The battery and main circuit board of a child's walking machine sit on an upright plate behind the child. This cover closes them in from the rear, where a helper walks. 100 a year, and no injection moulds.

Places are from the middle of the rim, seen from behind; depths are from the rim's plane.

- Rim: meets a front frame of 576 by 275 mm.
- Battery and its strap: 135 by 80 mm, centred 6 mm below the middle, 66 mm deep. The strap's feet, flat on the plate, are 118 mm from end to end.
- Support: six M4 threaded pillars at (±256, 78), (±256, -62) and (±45, 84), cut to suit.
- Controls for the helper: an emergency stop and a power switch for 16 mm panel holes, up to 28 mm deep inside, and an M12 charging socket.
- Two M12 cable glands, 165 mm either side of the middle; the cables go down to the legs.
- A dealer must be able to take it off.

A wide, shallow tray in small numbers suits vacuum forming. I use ABS sheet with a 2 mm wall, 3° of draft on all four sides, rounded corners and a 10 mm radius round the back, so that it leaves the form cleanly. The tray has 1.8 times the area of its opening, so the sheet starts at 4 mm to end at about 2 mm.

The battery needs 66 mm. At 82 mm deep overall there are 80 mm inside, which leaves 14 mm free behind the pack.

The controls go in the back wall, 95 mm above the middle. That is above the battery, so the switches' 28 mm bodies have room. The stop button is in the centre, where a hand finds it first. People will hit it hard, and a 2 mm wall would give way; the two pillars 45 mm to either side help, but not enough. Even if it were clamped all round at 45 mm, 2 mm ABS would go in 2.3 mm under 100 N and yield, at about 40 MPa, under some 160 N, and the heel of a hand can hit harder. So I ask the designer of the pillars for a 3 mm aluminium plate behind the wall, 150 by 40 mm and centred 96 mm above the middle, with the same holes for the three controls and these two pillars, and for these two to be cut to 77 mm, where the other four are 80 mm. The plate gives about 1 mm under 250 N. The controls' nuts clamp it to the wall, 5 mm thick together, so it comes off with the shell. It is a piece of its own, and the model below is the shell alone.

The gland holes are in the underside, so the cables leave downward without a bend. Six screws into the pillars hold the shell, and all are reached from behind. Its leads still tie it to the machine: the dealer loosens the two glands, draws the shell back, and unplugs the controls, the antenna and the leg cables from the board. The leg cables' plugs are 12.7 mm wide and do not pass through the glands, so to take the shell right away their contacts must first be pushed out of the plugs.

The part in FreeCAD (millimetres):

```python
"""Box shell."""

import math

import FreeCAD as App
import Part
from FreeCAD import Vector

CLEAR = {3: 3.4, 4: 4.5, 5: 5.5, 6: 6.6}
SEAM = 0.2  # under the trimmed rim of a formed cover
PELVIS_Z = 823
BOX_L, BOX_H, BOX_Z, BOX_R, BOX_WALL, BOX_DRAFT = 576, 275, 815, 14, 2, 3
PILLARS, PILLAR_L = [(y, z) for y in (-256, 256) for z in (-70, 70)] + [(-45, 76), (45, 76)], 80  # heights from the plate's middle, 8 above the rim's; two stand on either side of the stop button, and are 3 shorter for the aluminium plate behind the wall
BOX_GLAND_Y, BOX_GLAND_Z = 165, 16
STOP_AT, POWER_AT, CHARGE_AT = (0, 95), (60, 95), (-60, 95)  # on the back of the box
BUTTON_HOLE, M12_HOLE = 16.5, 12.2  # for 16 mm panel switches and M12 glands
LEFT, RIGHT = -1, 1


def bore(d, depth, at):
    """A hole down from a point."""
    return Part.makeCylinder(d / 2, depth, at, Vector(0, 0, -1))


def rounded_rectangle(length, height, r, z):
    """A wire around the z axis, with round corners."""
    x, y = length / 2 - r, height / 2 - r
    arcs = [
        Part.makeCircle(r, Vector(cx, cy, z), Vector(0, 0, 1), angle, angle + 90)
        for cx, cy, angle in ((x, -y, 270), (x, y, 0), (-x, y, 90), (-x, -y, 180))
    ]
    edges = []
    for i, arc in enumerate(arcs):
        edges += [Part.makeLine(arcs[i - 1].Vertexes[-1].Point, arc.Vertexes[0].Point), arc]
    return Part.Wire(edges)


def box_body(wall, below=0):
    """The rear of the box, or the room in it."""
    top = PILLAR_L + BOX_WALL - wall
    profiles = []
    for z in (-below, top):
        slope = -z * math.tan(math.radians(BOX_DRAFT)) - wall
        profiles.append(rounded_rectangle(BOX_L + 2 * slope, BOX_H + 2 * slope, BOX_R + 4 + slope, z))
    box = Part.makeLoft(profiles, True, True)
    rim = [e for e in box.Edges if abs(e.CenterOfMass.z - top) < 1e-4]
    return box.makeFillet(10 - wall, rim)


BOX_GLANDS = [Vector(s * BOX_GLAND_Y, -BOX_H / 2 + BOX_GLAND_Z * math.tan(math.radians(BOX_DRAFT)), BOX_GLAND_Z) for s in (LEFT, RIGHT)]
BOX_PILLARS = [(x, y + PELVIS_Z - BOX_Z) for x, y in PILLARS]

shell = box_body(0).cut(box_body(BOX_WALL, 1))
shell = shell.cut(Part.makeBox(BOX_L + 2, BOX_H + 2, SEAM + 1, Vector(-BOX_L / 2 - 1, -BOX_H / 2 - 1, -1)))

for d, places in ((CLEAR[4], BOX_PILLARS), (BUTTON_HOLE, [STOP_AT, POWER_AT]), (M12_HOLE, [CHARGE_AT])):
    for x, y in places:
        shell = shell.cut(bore(d, 3 * BOX_WALL, Vector(x, y, PILLAR_L + 2 * BOX_WALL)))

outward = Vector(0, -math.cos(math.radians(BOX_DRAFT)), math.sin(math.radians(BOX_DRAFT)))
for at in BOX_GLANDS:
    shell = shell.cut(Part.makeCylinder(M12_HOLE / 2, 4 * BOX_WALL, at - outward * (2 * BOX_WALL), outward))

result = shell
Part.show(result)
```
